Front cover of a benchtop centrifuge, with its controls. Datum (mm): x from the middle, y rearward, z from the bench. The panel leans back 33° through y 0, z 208; from there u runs across, v up it.
- Cabinet: side inner faces x ±161, M4 screws at y 51, z 75/224.5, into clip nuts that are pushed over the cover's rear edges and grip 2.2 mm; deck front y 64, top z 271.
- Base lip: front y 27.5, top z 50.
- Control board: 12 behind the panel, 2.9 mm screws at (−67/−15/37, −17), (97, 6.6/50), (−92/−15, 50).
- Buttons, 6.8 across, pressed with 5 N: six from (−80, −4) at 25.8 pitch; (82, −4/17.3/38.6).
- Keypad film: 0.25 thick, 258 wide, v −47.5 to 66. Behind it 1 mm panes: 156 x 30.5 at (−14, 27), 10 x 7 at (82, 6.6/28).
- Release rod: 8 mm, level, x 115, z 176. Behind the cover a guide tube leads it, 16 across, 12 inside, from y −2 rearward.
- Encloses 310 V.
- 1,500 a year.

One moulding holds film, panes and control board in register without brackets. It encloses 310 V, so the ABS is flame-retardant. Walls are 3 mm.

The film's lower edge sets the shape. At v −47.5 the panel lies 47.5 sin 33° = 26 mm in front of y 0. So the middle of the cover bows out by 30 mm, between flat pillars at the sides.

The film lies flush in a recess with 0.5 mm of room round it. Under each key the recess is 0.5 mm deeper over 23 x 15 mm, so the film can flex, and an 11 mm hole lets the button through. The panes have pockets of their own. Seven bosses, 9 mm long, hold the board 12 mm behind the face.

At each side a cheek runs back inside the cabinet, with two holes for the side screws. It tapers to 2.2 mm there, to suit the clip nuts. The 8.5 mm hole for the release rod is drilled after moulding.

The part in CadQuery (millimetres):

```python
"""Fascia."""

from math import cos, radians, sin, tan
import cadquery as cq

HALF = 162.5
BACK = 390
DECK = 271
SKIN = 1.5
WALL = 3
SEAM = 0.3
INSIDE = HALF - SKIN
LIP_Y = 27.5
LIP_TOP = 50
DECK_FRONT = 64
SIDE_SCREWS = [(51, 224.5), (51, 75)]
KINK, CHIN, LEAN, UNDERCUT = 208, 66, 33, 34
BOW, BOW_HALF, CHEEK_END, CHEEK_DRAFT, CHEEK_HOLE = 30, 140, 62, 0.7, 5.5
PANEL = cq.Plane((0, 0, KINK), (1, 0, 0), (0, -cos(radians(LEAN)), sin(radians(LEAN))))
FILM_HALF, FILM_TOP, FILM_CORNER, FILM_LOW, FILM_T = 129, 66, 6, -47.5, 0.254
WINDOW_AT, WINDOW_W, WINDOW_H, PANE_LAP, PANE_T = (-14, 27), 150, 24.5, 3, 1
KEYS = [(-80 + 25.8 * k, -4) for k in range(6)] + [(82, -4 + 21.3 * k) for k in range(3)]
LAMPS = [(82, 6.6), (82, 28)]
DISPLAY_PANE, LAMP_PANE = (WINDOW_W + 2 * PANE_LAP, WINDOW_H + 2 * PANE_LAP), (10, 7)  # stuck behind the film, they seal its openings
KEY_RELIEF = (23, 15, 0.5)  # the film flexes over it
RELEASE_AT, RELEASE_D = (115, -10, 176), 8.5
CONTROL_DEPTH = 12
CONTROL_SCREWS = [(-67, -17), (-15, -17), (37, -17), (97, 6.6), (97, 50), (-15, 50), (-92, 50)]


def side_outline(inset, half):
    """The housing seen from the side: sloped panel, deck and undercut chin."""
    lean, under = tan(radians(LEAN)), tan(radians(UNDERCUT))
    outline = (
        cq.Workplane("YZ", origin=(-half, 0, 0))
        .moveTo(-45, CHIN + 45 * under)
        .lineTo(100, CHIN - 100 * under)
        .lineTo(100, DECK)
        .lineTo((DECK - KINK) * lean, DECK)
        .lineTo(-45, KINK - 45 / lean)
        .close()
    )
    if inset:
        outline = outline.offset2D(-inset, "intersection")
    return outline


def fascia_body(inset, half):
    """The front of the housing as a solid: flat pillars, and a bow between them."""
    front = (
        cq.Workplane("XY")
        .moveTo(-BOW_HALF, 0)
        .threePointArc((0, -BOW), (BOW_HALF, 0))
        .lineTo(2 * HALF, 0)
        .lineTo(2 * HALF, 120)
        .lineTo(-2 * HALF, 120)
        .lineTo(-2 * HALF, 0)
        .close()
    )
    if inset:
        front = front.offset2D(-inset, "intersection")
    return (
        front.extrude(DECK + 1)
        .intersect(side_outline(inset, half).extrude(2 * half))
        .edges()
        .filter(lambda e: e.Center().y < 50 and min(abs(abs(e.Center().x) - x) for x in (half, BOW_HALF)) > 2)
        .fillet(WALL + 1 - inset)
    )


def film_outline(grow):
    outline = (
        cq.Workplane("XY")
        .moveTo(-FILM_HALF, FILM_CORNER)
        .threePointArc((0, FILM_LOW), (FILM_HALF, FILM_CORNER))
        .lineTo(FILM_HALF, FILM_TOP)
        .lineTo(-FILM_HALF, FILM_TOP)
        .close()
        .val()
    )
    outline = outline.fillet2D(10, outline.Vertices())
    return cq.Sketch().face(outline.offset2D(grow)[0])


def panel_pockets(places, width, height, corner, depth):
    """Rounded rectangles, sunk into the panel."""
    pocket = cq.Sketch().rect(width, height).vertices().fillet(corner)
    return cq.Workplane(PANEL).pushPoints(places).placeSketch(pocket).extrude(-depth)


def fascia_moulding():
    # they lie inside the cabinet's sides
    taper = (CHEEK_END - WALL) * tan(radians(CHEEK_DRAFT))
    cheeks = (
        cq.Workplane("XY", origin=(0, 0, LIP_TOP + 5))
        .moveTo(INSIDE - 3.4, 0)
        .lineTo(INSIDE, 0)
        .lineTo(INSIDE - taper, CHEEK_END)
        .lineTo(INSIDE - 3.4 + taper, CHEEK_END)
        .close()
        .extrude(DECK)
    )
    hollow = fascia_body(WALL, HALF + 1).cut(cheeks).cut(cheeks.mirror("YZ"))
    behind = (
        cq.Workplane("YZ", origin=(-HALF, 0, 0))
        .moveTo(LIP_Y - SEAM, -9)
        .lineTo(BACK, -9)
        .lineTo(BACK, DECK)
        .lineTo(DECK_FRONT - SEAM, DECK)
        .lineTo(DECK_FRONT - SEAM, LIP_TOP + 3)
        .lineTo(LIP_Y - SEAM, LIP_TOP + 3)
        .close()
        .extrude(2 * HALF)
    )
    fascia = (
        fascia_body(0, HALF)
        .edges()
        .filter(lambda e: e.Center().y < 90 and abs(e.Center().x) > HALF - 1)
        .fillet(2.5)
        .cut(hollow)
        .cut(behind)
    )

    boss = cq.Solid.makeCone(3, 3.2, CONTROL_DEPTH - WALL)
    screws = cq.Workplane(PANEL).workplane(offset=-CONTROL_DEPTH).pushPoints(CONTROL_SCREWS)
    fascia = fascia.union(screws.eachpoint(lambda loc: boss.moved(loc), True))
    pilots = (
        cq.Workplane(PANEL)
        .workplane(offset=-CONTROL_DEPTH)
        .pushPoints(CONTROL_SCREWS)
        .circle(1.15)
        .extrude(CONTROL_DEPTH - WALL)
    )
    side_holes = (
        cq.Workplane("YZ", origin=(-HALF, 0, 0))
        .pushPoints(SIDE_SCREWS)
        .circle(CHEEK_HOLE / 2)
        .extrude(2 * HALF)
    )
    fascia = fascia.cut(pilots).cut(side_holes)

    fascia = (
        fascia.cut(cq.Workplane(PANEL).placeSketch(film_outline(0.5)).extrude(-FILM_T))
        .cut(panel_pockets(KEYS, *KEY_RELIEF[:2], 5, FILM_T + KEY_RELIEF[2]))
        .cut(panel_pockets([WINDOW_AT], *[size + 0.6 for size in DISPLAY_PANE], 1, FILM_T + PANE_T))
        .cut(panel_pockets(LAMPS, *[size + 0.6 for size in LAMP_PANE], 1, FILM_T + PANE_T))
        .cut(panel_pockets([WINDOW_AT], WINDOW_W, WINDOW_H, 1, WALL))
        .cut(cq.Workplane(PANEL).pushPoints(KEYS).circle(5.5).extrude(-WALL))
        .cut(cq.Workplane(PANEL).pushPoints(LAMPS).circle(1.8).extrude(-WALL))
    )
    return fascia


# a rod pushed in here, along the guide tube, frees the lid
release = cq.Workplane("XZ", origin=RELEASE_AT).circle(RELEASE_D / 2).extrude(10, both=True)

result = fascia_moulding().cut(release)
```
